The round housing of an exoskeleton's actuator needs an end closure that also carries the motor's drive board and draws off its heat.

Datum: housing axis and end face; z outward.
- Housing: Ø94 outside, Ø91 bore. Four long M3 screws on an 83 circle, at 45° to x and y, clamp it through the closure.
- A plastic guard inside ends at z -1.1.
- Board: 52 (x) × 66 (y), outside, on a 0.5 thermal pad. Its 2.2 mm screws come from inside at x ±17, y ±24.
- Parts hanging under the board: a round-ended field 36 × 52, with the encoder chip over the motor shaft; plugs at x ±13, y 0 to 30.5; two Ø8 capacitors at x ±20.5, y 15.
- Two service sockets are bonded on beside the board, at x -42 to -30.
- Make 400 a year.

The lid is a heat spreader as much as a closure, so it is 6061 aluminium, milled from plate. At 400 a year with an odd-shaped window, milling needs no tool.

It is 3 mm thick. The outer 2 mm cover the housing's full 94 mm. The inner 1 mm is a 90.9 mm spigot that centres the lid in the bore and stops 0.1 mm short of the guard.

One window joins all the openings: a 38 × 54 mm slot for chip and small parts, a 26.8 mm wide extension up to y 31 for the plugs, and side pockets 9.5 mm wide for the capacitors. The extension's outer corners are milled to a 1 mm radius, which clears the plugs' square corners at x ±13, y 30.5 by 0.2 mm. A 2.2 mm radius would reach 0.3 mm into them, and keep the board off its pad. Metal remains 7 mm wide under most of the board's long edges, where the thermal pad passes on the heat. Four 3.4 mm holes take the housing screws and four of 2.4 mm the board's.

The model, in CadQuery:

```python
"""Drum lid. The housing's end face lies at z = 49 here; z runs outward."""

import math
import cadquery as cq

CLEAR = {3: 3.4, 4: 4.5, 5: 5.5, 6: 6.6, 8: 8.2}
DRUM_D = 94
DRUM_WALL = 1.5
DRUM_TOP = 49
TIE_PCD = 83
LID_Z = (48, 51)
LID_WINDOW = (38, 54)
PLUG_WINDOW, BULK_AT, BULK_D = (26.8, 31), (20.5, 15), 8  # in the lid, for the drive board's plugs and its two capacitors
DRIVE_HOLES = (34, 48)

DRUM_BORE = DRUM_D - 2 * DRUM_WALL
DRUM_LID = [(0, LID_Z[0]), (DRUM_BORE - 0.1, LID_Z[0]), (DRUM_BORE - 0.1, DRUM_TOP), (DRUM_D, DRUM_TOP), (DRUM_D, LID_Z[1]), (0, LID_Z[1])]


def lid_window():
    height = LID_Z[1] - LID_Z[0]
    window = cq.Workplane("XY", origin=(0, 0, LID_Z[0])).slot2D(*LID_WINDOW[::-1], 90).extrude(height)
    plugs = (
        cq.Workplane("XY", origin=(0, PLUG_WINDOW[1] / 2, LID_Z[0]))
        .rect(*PLUG_WINDOW)
        .extrude(height)
        .edges("|Z")
        .fillet(1)  # a radius over 1.5 would foul the plugs' square corners
    )
    window = window.union(plugs)
    for s in (-1, 1):
        x, y = s * BULK_AT[0], BULK_AT[1]
        bulk = (
            cq.Workplane("XY", origin=(x / 2, y / 2, LID_Z[0]))
            .slot2D(math.hypot(x, y) + BULK_D + 1.5, BULK_D + 1.5, math.degrees(math.atan2(y, x)))
            .extrude(height)
        )
        window = window.union(bulk)
    return window


lid = (
    cq.Workplane("XZ")
    .polyline([(d / 2, z) for d, z in DRUM_LID])
    .close()
    .revolve(360, (0, 0, 0), (0, 1, 0))
    .cut(lid_window())
)
lid = lid.faces(">Z").workplane(origin=(0, 0, 0)).polarArray(TIE_PCD / 2, 45, 360, 4).hole(CLEAR[3])
lid = lid.faces(">Z").workplane(origin=(0, 0, 0)).rarray(*DRIVE_HOLES, 2, 2).hole(2.4)

result = lid
```
